- Front and top of a kitchen machine's control cabinet; sauce runs down it and it is wiped daily.
- Heights are from the floor, depths from the foot of the front. It closes the 232 mm between two side sheets whose edge stands upright from 70 to 280 high, leans back 70 mm by 1,020 high, then runs level to 835 deep.
- Touch screen on the leaning face, centred 837 high: body 150 x 242 mm, bezel 168 x 260 mm with a gasket behind it.
- Two 22 mm push buttons, 110 mm apart, 622 high.
- A support stands on the top, centred 11.5 mm from the inner edge. Beneath it are three rivet nuts with heads 10 mm across and 1 mm thick, at depths of 428, 560 and 690 mm, and a cable grommet for a 16 mm hole at 800 mm.
- 300 a year.

Front and top are one folded strip of stainless 304, so no seam crosses the faces that sauce runs down. It has two bends: a slight one of 5.4° at the crease, and the one at the top edge. Both suit an ordinary press brake.

Sheet of 1 mm is enough between two welded edges 232 mm apart. It also matches the rivet nuts' heads: they lie in 11.2 mm holes and end level with the surface, so the support stands flat.

The screen opening is 151 x 243 mm, half a millimetre clear all round. The bezel then overlaps the sheet by 8.5 mm on every side, which is the gasket's seat. About 40 mm of sheet remains on each side of the opening. The button holes are 22.3 mm.

Cut edges are brushed back 0.2 mm, since hands wipe over them.

The part in CadQuery (millimetres):

```python
"""Right skin."""

from math import atan, cos, degrees, radians, sin, tan
import cadquery as cq

SKIN = 1  # cabinet sheet
EDGE_BREAK = 0.2  # brushed on the cut edges that a hand meets, after cutting and folding
RIGHT = 520
BAY = 286
DEPTH = 835
BASE, CREASE, DECK = 70, 280, 1020
LEAN = 70  # the fronts lean back above the crease
SLOPE = degrees(atan(LEAN / (DECK - CREASE)))
RIGHT_MID = (RIGHT + BAY) / 2
RIGHT_WIDTH = RIGHT - BAY - 2 * SKIN
RIVET_HEAD = (10, 1)
SCREEN_Z = 837
SCREEN_BODY = (150, 242)
BUTTON_Z = 622
BUTTON_SPACING = 110
BUTTON_HOLE = 22.3
LEG_W = 25
LEG_X = BAY + LEG_W / 2
LEG_SCREW_Y = (428, 560, 690)
RISER_Y = 800
RISER_D = 16


def cut_edges(sheet):
    """The edges of a sheet's outline and cut-outs, on both its sides. Round holes are left out: studs, screws and grommets sit in them."""
    x, z = SCREEN_BODY[0] / 2 + 1, SCREEN_BODY[1] / 2 + 1
    window = sheet.edges(cq.selectors.BoxSelector((-x, 0, SCREEN_Z - z), (x, LEAN, SCREEN_Z + z)))
    outline = sheet.faces("<X or >X or >Y or <Z").edges()
    # the short edges run through the sheet's thickness
    return outline.add(window).filter(lambda edge: edge.Length() > 1.2 * SKIN)


def front_plane(z):
    """The leaning front at height z, seen from outside."""
    slope = radians(SLOPE)
    return cq.Workplane(cq.Plane((0, (z - CREASE) * tan(slope), z), (1, 0, 0), (0, -cos(slope), sin(slope))))


def cabinet_skin(width, leg):
    """Front and deck in one strip; leg is the x of the support that stands on it."""
    deck_bend = (LEAN + SKIN * tan(radians(90 - SLOPE) / 2), DECK - SKIN)
    crease_bend = (SKIN, CREASE - SKIN * tan(radians(SLOPE) / 2))
    section = cq.Sketch().polygon(
        [
            (DEPTH, DECK),
            (LEAN, DECK),
            (0, CREASE),
            (0, BASE),
            (SKIN, BASE),
            crease_bend,
            deck_bend,
            (DEPTH, DECK - SKIN),
            (DEPTH, DECK),
        ]
    )
    for (y, z), radius in (
        ((LEAN, DECK), 2 * SKIN),
        ((0, CREASE), 2 * SKIN),
        (deck_bend, SKIN),
        (crease_bend, SKIN),
    ):
        section = section.vertices(cq.selectors.NearestToPointSelector((y, z, 0))).fillet(radius).reset()

    deck = cq.Workplane("XY", origin=(leg, 0, DECK))
    return (
        cq.Workplane("YZ", origin=(-width / 2, 0, 0))
        .placeSketch(section)
        .extrude(width)
        .copyWorkplane(deck)
        .pushPoints([(0, y) for y in LEG_SCREW_Y])
        .hole(RIVET_HEAD[0] + 1.2, SKIN)  # the rivet nuts' heads lie in these
        .copyWorkplane(deck)
        .pushPoints([(0, RISER_Y)])
        .hole(RISER_D, SKIN)
    )


broken = True

screen = cq.Sketch().rect(SCREEN_BODY[0] + 1, SCREEN_BODY[1] + 1).vertices().fillet(4).reset()

skin = (
    cabinet_skin(RIGHT_WIDTH, LEG_X - RIGHT_MID)
    .copyWorkplane(front_plane(SCREEN_Z))
    .placeSketch(screen)
    .cutBlind(-2 * SKIN)
    .copyWorkplane(front_plane(BUTTON_Z))
    .rarray(BUTTON_SPACING, 1, 2, 1)
    .hole(BUTTON_HOLE, 2 * SKIN)
)
if broken:
    skin = cut_edges(skin).chamfer(EDGE_BREAK)

result = skin
```
